A sprung plate pushes a rover out of its container. This part guides the plate and backs its spring. Distances are from the container's axis, heights from its floor.

- Two 4 mm stems, at heights 82.7 and 98.7, slide level through the part. Their heads must stop against it at 101 mm.
- Pushed in, the plate's back comes to 78 mm.
- The spring, 6.5 mm outside, lies between the stems and bears at 86.5 mm.
- During stowing the plate may be pushed up to 74 mm below the stems' middle, and must not jam. The stems carry a dry lubricant, with which friction is up to 0.14.
- An M3 jack screw at height 66.7 presses the plate with 25 N for launch.
- M2 screws come up through the floor at 81.2 and 86 mm.
- The wall's inside is at 89 mm. An opening, 10 wide and 26 high, is centred at height 90.7.
- Two a year.

Jamming sets the bore length. With a push 74 mm off centre and friction of 0.14, the bores must exceed 2 × 0.14 × 74 = 20.7 mm. Between the plate and the wall there are only 11 mm. So the part gets a nose that reaches out through the opening and makes the bores 22 mm long, from 79 to 101 mm. The stems' heads stop on its end.

The rest is a plain upright, 14 × 9 mm and 106 mm high, milled from 6061-T6. Its front stays 1 mm behind the plate, and its back corners clear the curved wall. The nose is 9 × 25 mm, which leaves 2.45 mm of metal round each 4.1 mm bore. A 7 mm pocket, 7.5 mm deep, holds the spring.

The jack screw tips the upright with 25 × 66.7 = 1,670 N·mm. The two floor screws share that, about 225 N at the front one, in threads 6 mm deep.

The model, in FreeCAD:

```python
"""Ejector guide. z = 0 is its front face, 79 mm from the container's axis, and +z points to that axis; y is up from the floor. Its nose reaches out through the wall."""

import FreeCAD as App
import Part
from FreeCAD import Vector

TRAY_T = 5
FILM_T = 0.3
Z_FLOOR = FILM_T + TRAY_T
PLATE_Z = 66
GUIDE_W, GUIDE_Y, GUIDE_H, GUIDE_HOLES = 14, (79, 88), 106, (81.2, 86)
GUIDE_BORE_L, GUIDE_NOSE = 22, (9, 25)  # long enough not to lock when the rover's edge pushes the plate in
STEM_D = 4
STEM_Z = 8
SPRING_D = 6.5
SPRING_POCKET = 7.5
SPRING_UP = 30
STEMS_UP = [SPRING_UP + s * STEM_Z for s in (-1, 1)]
JACK = (3, 10)
JACK_Z = 72
PITCH = {1.6: 0.35, 2: 0.4, 2.5: 0.45, 3: 0.5, 5: 0.8}
M2_DEEP = 6


def drilled(d, depth, start, direction=Vector(0, 0, -1)):
    return Part.makeCylinder(d / 2, depth, start, direction)


def tapped(size, depth, start, direction):
    """A blind thread, with the tap drill three pitches deeper."""
    thread = drilled(size, depth, start, direction)
    return thread.fuse(drilled(size - PITCH[size], depth + 3 * PITCH[size], start, direction))


depth, middle = GUIDE_Y[1] - GUIDE_Y[0], PLATE_Z - Z_FLOOR
guide = Part.makeBox(GUIDE_W, GUIDE_H, depth, Vector(-GUIDE_W / 2, 0, -depth))

nose_w, nose_h = GUIDE_NOSE
nose = Part.makeBox(nose_w, nose_h, GUIDE_BORE_L,
                    Vector(-nose_w / 2, middle + SPRING_UP - nose_h / 2, -GUIDE_BORE_L))
nose = nose.makeFillet(2, [e for e in nose.Edges if e.BoundBox.ZLength > GUIDE_BORE_L / 2])
guide = guide.fuse(nose).removeSplitter()

holes = [drilled(SPRING_D + 0.5, SPRING_POCKET, Vector(0, middle + SPRING_UP, 0))]
holes += [drilled(STEM_D + 0.1, GUIDE_BORE_L, Vector(0, middle + up, 0)) for up in STEMS_UP]
holes.append(drilled(JACK[0], depth, Vector(0, JACK_Z - Z_FLOOR, 0)))
holes += [tapped(2, M2_DEEP, Vector(0, 0, GUIDE_Y[0] - y), Vector(0, 1, 0)) for y in GUIDE_HOLES]
for hole in holes:
    guide = guide.cut(hole)

result = guide.removeSplitter()
Part.show(result)
```
